A small servo hangs in a panel by this cover, which also encloses its gears and guides its output. Millimetres from the centre of the underside, z up.

- Panel: lies under z=0; window 23.2×12.7, M2 screws at y=±13.5; 36 long at most.
- Housing below: 12.2×22.7, R1; locating lips 0.3 high, 1.11 inside its outline.
- On axis y=5.4: gears Ø10.04 up to z=1.65 and Ø9.66 from 4.55 to 9.25; then a turning journal Ø4.88 up to z=10.9, which must be guided.
- On axis y=−0.6: gears Ø9.72 up to z=0.2 and Ø9.78 from 2.1 to 4.2, then Ø3.9 up to 9.25; their fixed Ø1.2 pin ends at 10.45 and needs support.
- On axis y=−6.2: the motor's pinion, Ø2.22; its shaft ends at z=0.85.
- Four Ø1 tapping screws from below, x=±4.65, y=±9.9, reaching z=4.3.
- Loads: 160 mN m about the output; about 25 N sideways from the pin; 12.8 N sideways on the output at z=13.9.
- 500,000 a year; no slides.

Both upper bearings belong in one piece, so that a single mould core forms the output's bore and the pin's socket together. I injection mould the cover in ABS.

A tower follows the tall output gear with a wall of about 0.89 mm, and a small lobe beside it covers the pin. A collar under the roof lengthens the output's 5.0 mm bore to 1.4 mm, with 0.12 mm of play on the journal. The pin bears on 0.9 mm of its socket: 25 / (1.2 × 0.9) = 23 MPa.

The side walls are 1.05 mm thick and are relieved beside the wide lower gears. Their thinnest place, at the output end, is about 0.78 mm.

The ears are 2.2 mm thick. The output's torque puts only 160 / 27 = 6 N on each. Their 2.2 mm holes open to the tips through slots. The case screws reach 4.3 mm into 0.8 mm pilot holes.

CAD program (CadQuery, mm):

```python
"""Top cover."""

import math

import cadquery as cq

WIDTH, LENGTH, CORNER = 12.2, 22.7, 1.0
BOTTOM_H, MIDDLE_H, COVER_H = 5.4, 11.0, 6.9
WALL, ROOF = 1.05, 1.1  # thick enough to fill where the wheels cut into them
DRAFT = 0.5
EDGE = 0.3  # radius of the outer edges
COVE, LEAD_IN = 0.25, 0.15  # radius of the inner corners and chamfer of the bores
DECK_Z = BOTTOM_H + MIDDLE_H
AXIS_FIT = 0.03  # on the diameter: the gear pin in its socket
ROOM = 0.1
EAR_SPAN, EAR_W, EAR_T, EAR_CORNER = 32.4, 11.8, 2.2, 0.6
EAR_PITCH, EAR_HOLE, EAR_SLOT = 27.0, 2.2, 1.2
TOWER_H = 4.0
TOWER_R, LOBE_R = 5.88, 2.95
TOWER_ROOM_R, LOBE_ROOM_R = 4.99, 2.1
COLLAR_D, SOCKET_BOSS_D = 6.5, 2.4
COLLAR_H = 0.4  # collar and socket boss, under the tower's roof
SOCKET_DEPTH, SOCKET_LEAD_IN = 1.15, 0.1  # the pin bears on 0.9 of it, with 23 MPa in a stall at 6 V
PANEL_W, PANEL_FROM, PANEL_TO = 9.9, -10.4, -4.0
MARK_D, MARK_DEPTH, MARK_X, MARK_Y = 2.2, 0.08, 3.4, -7.0
DIMPLE_D, DIMPLE_DEPTH, DIMPLE_Y, PIP_D = 1.8, 0.25, -5.4, 0.7
TOWER_Z = DECK_Z + COVER_H + TOWER_H
COLLAR_Z = TOWER_Z - ROOF - COLLAR_H
SCREW_X = 4.65
SCREW_Y = 9.9
SCREW_PILOT = 0.8
PILOT_DEPTH = 5.8
POST_R = 1.3
OUTPUT_Y, GEAR_CENTRES = 5.4, 6.0
PIN_Y = OUTPUT_Y - GEAR_CENTRES
STAGE_2_WHEEL_D, STAGE_3_WHEEL_D, STAGE_4_WHEEL_D = 10.04, 9.78, 9.66
B_SWEEP_R, C_SWEEP_R = (wheel_d / 2 + 1.5 * ROOM for wheel_d in (STAGE_2_WHEEL_D, STAGE_3_WHEEL_D))
PIN_D = 1.2
JOURNAL_BORE = 5.0
SCREW_PLACES = [(sx * SCREW_X, sy * SCREW_Y) for sx in (-1, 1) for sy in (-1, 1)]


def lean(height, draft=DRAFT):
    """How far a drafted wall moves over its height."""
    return height * math.tan(math.radians(draft))


def room_outline(inset=0.0):
    """The inside of the case between its four screw posts."""
    return (
        cq.Sketch()
        .rect(WIDTH - 2 * (WALL + inset), LENGTH - 2 * (WALL + inset))
        .push(SCREW_PLACES)
        .circle(POST_R + inset, mode="s")
        .reset()
        .clean()
        .vertices(">X or <X or >Y or <Y")
        .fillet(1.5 * COVE - inset)
    )


def ear_outline(inset=0.0):
    """The plate of both ears, with a slot from each end into the screw hole."""
    return (
        cq.Sketch()
        .rect(EAR_W - 2 * inset, EAR_SPAN - 2 * inset)
        .push([(0, -EAR_SPAN / 2), (0, EAR_SPAN / 2)])
        .slot(EAR_SPAN - EAR_PITCH, EAR_SLOT + 2 * inset, angle=90, mode="s")
        .reset()
        .vertices(">Y or <Y")
        .fillet(EAR_CORNER - inset)
    )


def lead_in(diameter, at, size=LEAD_IN):
    """The cone that chamfers the mouth of a hole that opens downward."""
    return cq.Solid.makeCone(diameter / 2 + size, diameter / 2 - size, 2 * size, cq.Vector(*at))


def drafted(outline, height):
    """An outline in the XY plane, raised to a height with its sides leaning in."""
    upper = outline(lean(height)).moved(cq.Location(cq.Vector(0, 0, height)))
    return cq.Workplane("XY").placeSketch(outline(), upper).loft(ruled=True)


def drafted_round(radius, y, z, height):
    """A round boss or room on the centre line, with its side leaning in."""
    return cq.Workplane(obj=cq.Solid.makeCone(radius, radius - lean(height), height, cq.Vector(0, y, z)))


def disc(diameter, y, z, height):
    """A cylinder on the centre line; a negative height hangs down."""
    return cq.Workplane("XY", origin=(0, y, z)).circle(diameter / 2).extrude(height)


ceiling, collar_z = COVER_H - ROOF, COLLAR_Z - DECK_Z

cover = (
    cq.Workplane("XY")
    .placeSketch(cq.Sketch().rect(WIDTH, LENGTH).vertices().fillet(CORNER))
    .extrude(COVER_H, taper=DRAFT)
    .faces(">Z")
    .edges()
    .fillet(EDGE)
)

ear_holes = (
    cq.Workplane("XY")
    .pushPoints([(0, -EAR_PITCH / 2), (0, EAR_PITCH / 2)])
    .circle(EAR_HOLE / 2)
    .extrude(EAR_T)
)
ears = drafted(ear_outline, EAR_T).faces(">Z").edges().fillet(EDGE).cut(ear_holes)
cover = cover.union(ears)

for y, radius in ((OUTPUT_Y, TOWER_R), (PIN_Y, LOBE_R)):
    tower = drafted_round(radius, y, ceiling, TOWER_H + ROOF).faces(">Z").edges().fillet(EDGE)
    cover = cover.union(tower)

# the room inside the cover: drafted from its open side, with round corners
cover = cover.cut(drafted(room_outline, ceiling).faces(">Z").edges().fillet(COVE))
for y, radius in ((OUTPUT_Y, B_SWEEP_R), (PIN_Y, C_SWEEP_R + ROOM)):  # the walls are relieved beside the wheels
    cover = cover.cut(drafted_round(radius, y, 0, ceiling))
for y, radius in ((OUTPUT_Y, TOWER_ROOM_R), (PIN_Y, LOBE_ROOM_R)):
    room = drafted_round(radius, y, ceiling, TOWER_H).faces(">Z").edges().fillet(COVE)
    cover = cover.cut(room)

# the roof steps down under the panel
step_length = LENGTH / 2 + PANEL_TO - WALL / 2
step = cq.Workplane("XY", origin=(0, PANEL_TO - step_length / 2, ceiling - MARK_DEPTH)).box(
    WIDTH - WALL, step_length, 2 * MARK_DEPTH
)
cover = cover.union(step)

# the output's bearing
cover = cover.union(disc(COLLAR_D, OUTPUT_Y, collar_z, COLLAR_H))
cover = cover.cut(disc(JOURNAL_BORE, OUTPUT_Y, collar_z, TOWER_H))

# socket for the top of the gear pin, clear of the output wheel
socket_boss = disc(SOCKET_BOSS_D, PIN_Y, collar_z, COLLAR_H).cut(
    disc(STAGE_4_WHEEL_D + 2 * ROOM, OUTPUT_Y, collar_z, COLLAR_H)
)
cover = cover.union(socket_boss)
cover = cover.cut(disc(PIN_D + AXIS_FIT, PIN_Y, collar_z, SOCKET_DEPTH))

cover = cover.cut(cq.Workplane("XY").pushPoints(SCREW_PLACES).circle(SCREW_PILOT / 2).extrude(PILOT_DEPTH))
cover = cover.cut(cq.Workplane(obj=lead_in(JOURNAL_BORE, (0, OUTPUT_Y, collar_z))))
cover = cover.cut(cq.Workplane(obj=lead_in(PIN_D + AXIS_FIT, (0, PIN_Y, collar_z), size=SOCKET_LEAD_IN)))
for x, y in SCREW_PLACES:
    cover = cover.cut(cq.Workplane(obj=lead_in(SCREW_PILOT, (x, y, 0))))

# shallow panel over the motor
posts = cq.Workplane("XY", origin=(0, 0, COVER_H)).pushPoints(SCREW_PLACES).circle(POST_R).extrude(-MARK_DEPTH)
panel = (
    cq.Workplane("XY", origin=(0, (PANEL_FROM + PANEL_TO) / 2, COVER_H))
    .rect(PANEL_W, PANEL_TO - PANEL_FROM)
    .extrude(-MARK_DEPTH)
    .cut(posts)
)
cover = cover.cut(panel)

# round marks on the panel and the ears
panel_marks = (
    cq.Workplane("XY", origin=(0, MARK_Y, COVER_H))
    .pushPoints([(-MARK_X, 0), (MARK_X, 0)])
    .circle(MARK_D / 2)
    .extrude(-2 * MARK_DEPTH)
)
ear_marks = (
    cq.Workplane("XY", origin=(0, 0, EAR_T))
    .rarray(2 * MARK_X, EAR_PITCH, 2, 2)
    .circle(MARK_D / 2)
    .extrude(-MARK_DEPTH)
)
cover = cover.cut(panel_marks).cut(ear_marks)

# rings round the output and round the pin's end
pin_ring = (
    cq.Workplane("XY", origin=(0, PIN_Y, COVER_H + TOWER_H))
    .circle(SOCKET_BOSS_D / 2)
    .circle(PIN_D / 2 + ROOM)
    .extrude(-MARK_DEPTH)
)
cover = cover.cut(disc(COLLAR_D, OUTPUT_Y, COVER_H + TOWER_H, -MARK_DEPTH)).cut(pin_ring)

# dimple with its pip
dimple = (
    cq.Workplane("XY", origin=(0, DIMPLE_Y, COVER_H))
    .circle(DIMPLE_D / 2)
    .circle(PIP_D / 2)
    .extrude(-DIMPLE_DEPTH)
)
cover = cover.cut(dimple)

result = cover
```
